This rail guides one side of a carriage that carries a robot arm along a bench. Two dry polymer liners for a 20 mm round rail run on it, 253 mm apart, each pressing down with up to 170 N or lifting with up to 70 N. Take the round's axis as datum. It lies 20 mm above the rail's seat, and the liners leave open only the corner more than 2.5 mm inward and 2.5 mm below it.

The seat is five pads, 40 mm long at 240 mm pitch about the rail's middle, which reach outward to 5 mm short of the axis. An M6 screw comes up through each, 32 mm inward of the axis. End plates 1,300 mm apart are held by one M8 screw each on the axis. It runs dry, indoors; 4,000 a year.

A constant section 1,300 mm long, 4,000 times a year, is a job for extrusion. Aluminium 6063-T6 is sawn, tapped and hard anodised, since the dry liners rub on it.

The 20 mm head stands on an 8 mm neck that leans 45° inward, through the corner that the liners leave open. It runs into a flat foot 32 mm wide and 9.5 mm thick, whose outer edge is 10 mm inside the head's axis, so the whole foot lies on the pads. M6 threads go right through the foot. M8 threads, 20 mm deep, lie in the head's ends.

Between pads the rail spans 200 mm. Head and foot give about 46,000 mm⁴ about a level axis, but the head stands 26 mm outward of the foot's middle, so the rail also bends sideways under a vertical load, and only about 19,000 mm⁴ count. So 170 N in the middle bends it down 170 × 200³ / (48 × 69,000 × 19,000), still only about 0.02 mm. The stretches from the outer pads to the end plates are shorter, 150 mm.

CAD program (build123d, mm):

```python
"""Rail."""

from typing import NamedTuple
from build123d import *

RAIL_L = 1300
RAIL_D = 20
RAIL_AXIS = 20
RAIL_FOOT, RAIL_NECK, RAIL_SCREW_Y = (-42, -10, 9.5), 8, -32
SUPPORT_PITCH = 240
SUPPORTS = 5
X = Vector(1, 0, 0)
Z = Vector(0, 0, 1)
PITCH = {2: 0.4, 2.5: 0.45, 3: 0.5, 4: 0.7, 5: 0.8, 6: 1, 8: 1.25}


class Holes(NamedTuple):
    """Like holes. places: (mouth, way into the piece). thread: its depth, if d is a thread's size."""
    places: list
    d: float
    depth: float
    thread: float = 0
    sink: float = 0  # countersink's diameter
    counter: tuple = ()  # counterbore's diameter and depth
    reamed: bool = False
    fine: float = 0  # pitch of a fine thread

    @property
    def core(self):
        """The drill's diameter."""
        if not self.thread:
            return round(self.d - 0.2, 1) if self.reamed else self.d
        size = self.d - (self.fine or PITCH[self.d])
        return round(size + 0.001, 2 if size < 3 else 1)

    @property
    def drilled(self):
        return self.depth + 0.6 * self.reamed


def tapped(places, size, depth, **more):
    """Threads, drilled three pitches deeper than they are cut."""
    return Holes(places, size, depth + 3 * (more.get("fine") or PITCH[size]), depth, **more)


def outline(corners, plane=Plane.XZ):
    """A closed sketch through corners; a third number is that corner's radius."""
    with BuildSketch(plane) as sketch:
        Polygon(*[c[:2] for c in corners], align=None)
        for c in corners:
            if len(c) > 2:
                fillet(sketch.vertices().sort_by_distance((c[0], c[1], 0))[0], c[2])
    return sketch.sketch


def turned(corners):
    """A half section of (radius, z), revolved about z."""
    with BuildPart() as body:
        revolve(outline(corners), Axis.Z)
    return body.part


def drill(*patterns):
    """Cuts the holes out of the part that is being built."""
    for h in patterns:
        r = h.d / 2
        if h.counter:
            mouth = [(h.counter[0] / 2, -0.2), (h.counter[0] / 2, h.counter[1]), (r, h.counter[1])]
        elif h.sink:
            mouth = [(h.sink / 2 + 0.2, -0.2), (r, h.sink / 2 - r)]
        else:
            mouth = [(r, -0.2)]
        full = h.thread or h.depth + 0.5 * h.reamed
        floor = [(r, full), (h.core / 2, full), (h.core / 2, h.drilled)] if h.core < h.d else [(r, full)]
        tool = turned([(0, -0.2), *mouth, *floor, (0, h.drilled)])
        add([Plane(at, z_dir=way).location * tool.solid() for at, way in h.places], mode=Mode.SUBTRACT, clean=False)


ALONG = Plane.YZ  # a section across the slide: y, then z


def support_places():
    return [SUPPORT_PITCH * (k - (SUPPORTS - 1) / 2) for k in range(SUPPORTS)]


def rail_section():
    """A round head on a neck that leans out from a flat foot; y = 0 is the head's axis, and z = 0 the foot's underside, 20 mm below that axis."""
    inner, outer, high = RAIL_FOOT
    with BuildSketch(ALONG) as section:
        with Locations(((inner + outer) / 2, high / 2)):
            RectangleRounded(outer - inner, high, 0.8)
        with Locations((0, RAIL_AXIS)):
            Circle(RAIL_D / 2)
            Rectangle(20, RAIL_NECK, rotation=225, align=(Align.MIN, Align.CENTER))
    return section.sketch


def rail_holes():
    return [tapped([(Vector(x, RAIL_SCREW_Y, 0), Z) for x in support_places()], 6, RAIL_FOOT[2] + 2),
            tapped([(Vector(side * RAIL_L / 2, 0, RAIL_AXIS), -side * X) for side in (-1, 1)], 8, 20)]


with BuildPart() as rail:
    extrude(rail_section(), amount=RAIL_L / 2, both=True)
    drill(*rail_holes())

result = rail.part
```
